The head of a laboratory pipettor hangs by two tongues in two grooves. With its cover off it must stay seated, yet come out by hand with at most 30 N. A pad in each groove's roof shall press the tongue onto the floor.

Depths count from the wall's inner face. A notch in the roof, 7 mm wide, is 4 mm deep. Behind it a 4.8 mm hole runs on to the wall's outside at 15 mm, where another part may lie flat against the wall. The hole's axis is 1.7 mm above the seated tongue, and the notch's top 2.5 mm above the axis. The tongue reaches 3.5 mm into the groove, and its top is a 1:16 wedge along the way out.

The head's weight alone causes about 7 N of drag. Use is indoors at 5 to 40 °C. We need 600 a year.

A piece of round rubber cord does this, cut to length with a blade, with no mould and no glue.

At 5 mm diameter the cord touches the notch's top and hangs 0.8 mm into the tongue's path, a squeeze of 16%. The tongue's own slope is the lead-in: it builds up the squeeze over 0.8 x 16 = 13 mm, and on the way out the grip is gone after the same distance.

The length is 12 mm. Four lie in the notch, flush with the wall's inner face, and eight sit in the 4.8 mm hole, where 0.2 mm of interference holds them. Extruded cord can be 0.3 mm or more off its size, though, and at 4.7 mm it would be loose. So measure it before it's cut, and use only cord of 4.9 to 5.2 mm: that leaves at least 0.1 mm of interference and a squeeze of 0.7 to 1 mm. Squeezed into the hole, the cord grows about 0.7 mm longer, or 1.4 mm if it is 5.2 mm thick. It has 3 mm to spare there, so it can't push against whatever covers the hole.

NBR of 70 Shore A should press with about 8 N a pad. I expect a pull of about 20 N for the whole head. With cord of 5.2 mm it may be 11 N a pad and a pull of 25 N, still under 30 N. All these figures are to be tested, the pull with the thickest cord too.

The model, in build123d:

```python
"""Wedge pad. It stands upright here: z = 0 is its end at the wall's inner face, and -Z leads into the wall."""

from build123d import *

WEDGE_PAD_D = 5
WEDGE_PAD_L = 12


def outline(points, plane=Plane.XY):
    """A polygon; a third number rounds that corner."""
    with BuildSketch(plane) as s:
        with BuildLine():
            Polyline([p[:2] for p in points], close=True)
        make_face()
        for x, y, r in (p for p in points if len(p) == 3):
            fillet(s.vertices().sort_by_distance((x, y, 0))[0], r)
    return s.sketch


def turned(profile):
    with BuildPart() as p:
        revolve(outline(profile, Plane.XZ), Axis.Z)
    return p.part


d = WEDGE_PAD_D
z0 = -WEDGE_PAD_L
z1 = 0

result = turned([(0, z0), (d / 2, z0), (d / 2, z1), (0, z1)])
```
